A robot vacuum needs an upright carrier for its electronics, which also props the control deck, with up to 200 N when its stop button is slapped; it sits high, so keep it light. With x left, y rearward and z up from the floor, it stands on a deck at z 206 with M4 nuts at y 78, x 0 and ±100, and the control deck's underside is at z 496. Four boards, 112 x 116, 112 x 100, 112 x 80 and 100 x 72, have their backs at y 84 and centres at x/z -63/284, 63/280, -63/390 and 63/385, with holes 5 mm from the edges. Hands behind must reach sockets at x -98 to -36, z 424; x -49, z 336; and x 46, z 402. It also holds a 35 mm air pipe upright at x 0, y 114.3, a 4.5 mm lid magnet with its top at x 90, y 130, z 495, a lid switch at x 133, y 134, z 450, and three cable clips at its sides. We build 1,000 a year.

Boards and air pipe hang on one flat face, so I cut and bend a single sheet. Aluminium 5052, 2 mm thick, weighs a third of the same piece in steel and needs no paint indoors.

The face stands at y 92, which leaves 8 mm behind the boards for standoffs. Flanges 20 mm deep along both sides stiffen it and carry the cable clips. A foot bent forward takes the three deck screws.

The main sheet stops at z 457. Three lugs, 16 mm wide, run on to z 496 under the control deck. If one lug takes the whole 200 N, it sees 200 / (16 × 2) = 6 MPa. It stands 39 mm free, so buckling comes first, at π² × 70,000 × 10.7 / (4 × 39²) = 1,200 N, six times the load. A bent shelf puts the magnet at its height, and a tab on the left flange holds the lid switch.

Three windows, 32 mm high, open behind the sockets: 80 mm wide for the long row and 32 mm for the single plugs. Their corners are rounded to 6 mm, for the leads and the hand. That alone leaves the cut edges sharp, so they must be deburred on both faces.

The part in build123d (millimetres):

```python
"""Board plate."""

from functools import cache
from build123d import *

WALL = 3  # shell, lid and panels
TOP_Z = 499
SHEET = 2
DECK_Z = 206  # top face
BULKHEAD_Y = 141
BOARD_PLATE_Y, BOARD_PLATE_X = 92, 130
BOARD_T, BOARD_GAP = 1.6, 8
MAGNET, MAGNET_AT, STRIKE = (16, 4.5), (90, 130), (20, 1)  # keep the lid shut
FRAME_Z = 78
X, Y, Z = Vector(1, 0, 0), Vector(0, 1, 0), Vector(0, 0, 1)
SIDES = (1, -1)
DOWN = (Align.CENTER, Align.CENTER, Align.MAX)
CLEAR = {2: 2.4, 2.2: 2.5, 2.9: 3.4, 3: 3.4, 3.5: 4, 4: 4.5, 5: 5.5}  # clearance holes
CLINCH = {3: (4.2, 6.3, 1.5), 4: (5.4, 7.9, 2), 5: (6.4, 8.7, 2)}  # hole, body diameter, height


def seat(point, way, across=None):
    """A place whose z points along way; for a screw, out of its head."""
    return Location(Plane(origin=point, z_dir=way, x_dir=across or (Y if abs(Vector(way).X) > 0.9 else X)))


def sunk(seats, depth):
    return [s * Pos(0, 0, -depth) for s in seats]


MAGNET_SCREWS = [seat((*MAGNET_AT, TOP_Z - WALL - STRIKE[1] - 0.5), Z)]
MAGNET_Z = TOP_Z - WALL - STRIKE[1] - MAGNET[1]
BOARD_PLATE_SCREWS = [seat((x, 78, DECK_Z + SHEET), Z) for x in (-100, 0, 100)]
BOARDS = {"power": ((-63, 284), (112, 116)), "drive": ((63, 280), (112, 100)), "control": ((-63, 390), (112, 80)), "computer": ((63, 385), (100, 72))}  # middle x, z; size
BOARD_EDGE = 5  # screws from the edges
BOARD_Y = BOARD_PLATE_Y - BOARD_GAP
BOARD_SCREWS = {name: [seat((x + s * (w / 2 - BOARD_EDGE), BOARD_Y - BOARD_T, z + t * (h / 2 - BOARD_EDGE)), -Y) for s in SIDES for t in SIDES] for name, ((x, z), (w, h)) in BOARDS.items()}
CLIP_Z, CLIP_REACH = (250, 300), 25
CLIP_SCREWS = [seat((-CLIP_REACH, BOARD_PLATE_Y + SHEET + 2, z), Y) for z in CLIP_Z]
SWITCH, SWITCH_HOLES, SWITCH_TIP = (19.8, 10.2, 6.4), 9.5, 6  # case; the lever's crown along it
LEVER_HELD = 11.8
LID_CAM = (BOARD_PLATE_X + SWITCH[2] / 2, 140, 462)


def switch_place(middle, lever, tip):
    """A switch whose lever faces one way, with its free end toward tip."""
    return seat(middle, Vector(tip).cross(lever), tip)


LID_SWITCH = switch_place((LID_CAM[0], LID_CAM[1] - SWITCH_TIP, LID_CAM[2] - LEVER_HELD), Z, Y)


def switch_screws(switches, way):
    return [seat((s * Pos(t * SWITCH_HOLES / 2, 0, 0)).position + way * SWITCH[2] / 2, way) for s in switches for t in SIDES]


LID_SWITCH_SCREWS = switch_screws([LID_SWITCH], X)
LEAD_CLIP_REACH = 9
LOOP_X = 30
PLUG_WINDOWS, PLUG_WINDOW_H = [(-66, 424, 80), (-49, 330, 32), (46, 402, 32)], 32  # x, z and width: behind control board, power board and computer
HEAD_CLIPS = [seat((s * LOOP_X, 62, FRAME_Z - SHEET), -Z, X * s) for s in SIDES]  # cable clips on another part, not on this plate
BULKHEAD_CLIPS = [seat((s * LOOP_X, BULKHEAD_Y, 128), -Y, X * s) for s in SIDES]  # likewise on another part
PLATE_CLIPS = [seat((s * BOARD_PLATE_X, BOARD_PLATE_Y + 12, z), X * s, Z) for s, z in ((1, 228), (-1, 250), (-1, 298))]  # charge, main switch and blower leads
HEAD_CLIP_SCREWS, BULKHEAD_CLIP_SCREWS, PLATE_CLIP_SCREWS = ([c * Pos(LEAD_CLIP_REACH, 0, 2) for c in clips] for clips in (HEAD_CLIPS, BULKHEAD_CLIPS, PLATE_CLIPS))


def drill(seats, d, depth=14):
    """Cuts a round hole from each seat inward."""
    with Locations(*sunk(seats, -0.5)):
        Cylinder(d / 2, depth + 0.5, align=DOWN, mode=Mode.SUBTRACT)


def block(x, y, z):
    with BuildPart() as box:
        with Locations((x[0], y[0], z[0])):
            Box(x[1] - x[0], y[1] - y[0], z[1] - z[0], align=Align.MIN)
    return box.part


def bent(across, span, path, t=SHEET):
    """A strip folded at right angles along path, with its metal to the left and an inner radius of t, drawn along the axis across."""
    corners = [Vector(*p) for p in path]
    lefts = [Z.cross((b - a).normalized()) * t for a, b in zip(corners, corners[1:])]
    far = [corners[0] + lefts[0], *(c + a + b for c, a, b in zip(corners[1:], lefts, lefts[1:])), corners[-1] + lefts[-1]]
    plane = {"x": Plane.YZ.offset(span[0]), "y": Plane.XZ.offset(-span[1]), "z": Plane.XY.offset(span[0])}[across]
    with BuildPart() as strip:
        with BuildSketch(plane) as section:
            Polygon(*corners, *far[::-1], align=None)
            for k in range(1, len(corners) - 1):
                outside, inside = (corners[k], far[k]) if lefts[k - 1].cross(lefts[k]).Z > 0 else (far[k], corners[k])
                fillet(section.vertices().sort_by_distance(inside)[0], t)
                fillet(section.vertices().sort_by_distance(outside)[0], 2 * t)
        extrude(amount=span[1] - span[0], dir=plane.z_dir)
    return strip.part


def nut_holes(seats, m, depth=14):
    drill(seats, CLINCH[m][0], depth)


@cache
def make_board_plate():
    rear, top = BOARD_PLATE_Y + SHEET, LID_CAM[2] - 5
    with BuildPart() as plate:
        add(bent("z", (DECK_Z + 8, top), [(-BOARD_PLATE_X, rear + 18), (-BOARD_PLATE_X, BOARD_PLATE_Y), (BOARD_PLATE_X, BOARD_PLATE_Y), (BOARD_PLATE_X, rear + 18)]))
        add(block((BOARD_PLATE_X - SHEET, BOARD_PLATE_X), (rear + 10, LID_CAM[1] + 8), (top - 24, top)))  # carries the lid switch
        add([block((x - 8, x + 8), (BOARD_PLATE_Y, rear), (top - 1, TOP_Z - WALL)) for x in (-117, 35, 117)])  # the control deck rests on these lugs
        add(bent("x", (MAGNET_AT[0] - 16, MAGNET_AT[0] + 16), [(MAGNET_AT[1] + 10, MAGNET_Z), (BOARD_PLATE_Y, MAGNET_Z), (BOARD_PLATE_Y, top - 1)]))  # carries the lid's magnet
        add(bent("x", (-118, 118), [(BOARD_PLATE_Y - 24, DECK_Z), (rear, DECK_Z), (rear, DECK_Z + 12)]))
        with BuildSketch(Plane.XZ.offset(-rear)):
            for x, z, width in PLUG_WINDOWS:
                with Locations((x, z)):
                    RectangleRounded(width, PLUG_WINDOW_H, 6)
        extrude(amount=SHEET, mode=Mode.SUBTRACT)
        drill(BOARD_PLATE_SCREWS, CLEAR[4], 4)
        drill(LID_SWITCH_SCREWS, CLEAR[2], 10)
        nut_holes([s for seats in BOARD_SCREWS.values() for s in seats] + MAGNET_SCREWS, 3)
        nut_holes(CLIP_SCREWS, 5, 6)
        nut_holes(PLATE_CLIP_SCREWS, 3, 6)
    return plate.part


result = make_board_plate()
```
